In a powered shoulder linkage for divers, this part swings in a fork and carries a tube that leads to the arm.

- Datum: the swing axis, at mid-height of the fork's 28 mm gap. At each side 3 mm is taken by a bush flange, a shim and springs.
- Two bushes, 9.09 mm outside, reach 8 mm in from the faces.
- The fork's floor is a flat 11 mm behind the axis and 22 mm wide.
- The swing must cover at least -25° to 90°, and end solidly on that floor. At 0° the tube points straight away from it.
- Tube: 15.96 mm outside, 12 mm bore, starting 12 mm from the axis, with 4.2 mm cross holes at 16.5 and 25.5 mm.
- No play under 18 N m in any direction.
- Sea water; 40 a year.

The gap less two thrust stacks leaves 28 - 6 = 22 mm of height. A 16.1 mm socket in a 22 mm square end has 2.95 mm of wall all round.

Cross bolts alone would rattle in their holes. So the end is slit, 1.6 mm wide and 18 mm deep, and two M4 bolts of about 3 kN each squeeze the tube. But the halves hinge at the slit's end, only 4.5 and 13.5 mm from the bolts, and in a close 16 mm socket they would take up their 0.02 mm of clearance at the mouth first, 18 mm out. There the tube would get at most 3 x (4.5 + 13.5) / 18 = 3 kN. At a friction of 0.25, 3 kN on both halves at 8 mm radius holds 12 N m, which is 6 N m short of the 18 asked. So the socket is 16.1 mm, and the tube is bedded in it in structural epoxy. The bolts go in greased, to place the tube, and are tightened fully only once the epoxy has set. 18 N m at 8 mm radius is 2.25 kN, or 3 MPa on some 790 mm² of bond, where such epoxy holds over 10.

The stops are part of the outline. The body is 10 mm in radius round the 9 mm bore, so it passes the floor by 1 mm. A heel of 14 mm radius at -115° meets the floor at about -27°, and the flank meets the floor's edge at 93°.

It is milled from 6061-T6 bar in three set-ups and hard anodised. It is symmetrical about mid-height, so turned over it serves the other shoulder.

The model, in FreeCAD:

```python
"""Knuckle. Slit, so that two through bolts of 3 kN squeeze the tube; that alone holds 12 N m at best, so the tube is bedded in structural epoxy too, and the bolts are tightened fully once that has set. Its flank and its heel meet the fork's floor at the ends of the swing."""

import math
import FreeCAD as App
import Part
from FreeCAD import Vector

TUBE_HOLE = 4.2  # locates on its M4 bolt
FORK_GAP = 28
KNUCKLE_R, KNUCKLE_L, KNUCKLE_T, KNUCKLE_BORE, HEEL_R, HEEL_ANGLE = 10, 30, 22, 9, 14, -115
LINK_TUBE_D, TUBE_BED = 16, 0.1  # the socket is wider by the bed, for the epoxy
TUBE_BOLTS = (16.5, 25.5, 52, 62)
SLIT_W = 1.6
KNUCKLE_SLIT = 18
BUSH_FLANGE = 1
DISC_GAP = 1.5
SWING_SHIM = (9, 18, 0.5)


def polar(r, angle):
    return Vector(r * math.cos(math.radians(angle)), r * math.sin(math.radians(angle)), 0)


def blind_hole(d, depth, point=140):
    """A drilled hole going down from z = 0."""
    r = d / 2
    tip = -depth - r / math.tan(math.radians(point / 2))
    profile = Part.makePolygon([Vector(0, 0, 0), Vector(r, 0, 0), Vector(r, 0, -depth), Vector(0, 0, tip), Vector(0, 0, 0)])
    return Part.Face(profile).revolve(Vector(0, 0, 0), Vector(0, 0, 1), 360)


KNUCKLE_H = FORK_GAP - 2 * (BUSH_FLANGE + SWING_SHIM[2] + DISC_GAP)

# The underside of the heel runs into the flank at the toe
heel_start = polar(KNUCKLE_R, HEEL_ANGLE - 44)
heel = polar(HEEL_R, HEEL_ANGLE)
heel_slope = (-KNUCKLE_R - heel.y) / (KNUCKLE_L / 2 - heel.x)
flank_slope = (KNUCKLE_R - KNUCKLE_T / 2) / KNUCKLE_L
toe_x = (-KNUCKLE_R - heel.y + heel_slope * heel.x) / (heel_slope - flank_slope)
toe = Vector(toe_x, -KNUCKLE_R + flank_slope * toe_x, 0)

top = Vector(0, KNUCKLE_R, 0)
arc = Part.Arc(top, Vector(-KNUCKLE_R, 0, 0), heel_start).toShape()
corners = [
    heel_start,
    heel,
    toe,
    Vector(KNUCKLE_L, -KNUCKLE_T / 2, 0),
    Vector(KNUCKLE_L, KNUCKLE_T / 2, 0),
    top,
]
lines = [Part.LineSegment(a, b).toShape() for a, b in zip(corners, corners[1:])]
outline = Part.Wire([arc] + lines)
outline.translate(Vector(0, 0, -KNUCKLE_H / 2))
part = Part.Face(outline).extrude(Vector(0, 0, KNUCKLE_H))

part = part.cut(Part.makeCylinder(KNUCKLE_BORE / 2, KNUCKLE_H + 2, Vector(0, 0, -KNUCKLE_H / 2 - 1)))

socket = blind_hole(LINK_TUBE_D + TUBE_BED, KNUCKLE_SLIT + 1)
socket.Placement = App.Placement(Vector(KNUCKLE_L, 0, 0), App.Rotation(Vector(0, 1, 0), 90))
part = part.cut(socket)

slit = Part.makeBox(
    2 * KNUCKLE_SLIT, 2 * KNUCKLE_T, SLIT_W,
    Vector(KNUCKLE_L - KNUCKLE_SLIT, -KNUCKLE_T, -SLIT_W / 2),
)
part = part.cut(slit)

for x in TUBE_BOLTS[:2]:
    part = part.cut(Part.makeCylinder(TUBE_HOLE / 2, KNUCKLE_H + 2, Vector(x, 0, -KNUCKLE_H / 2 - 1)))

result = part.removeSplitter()
Part.show(result)
```
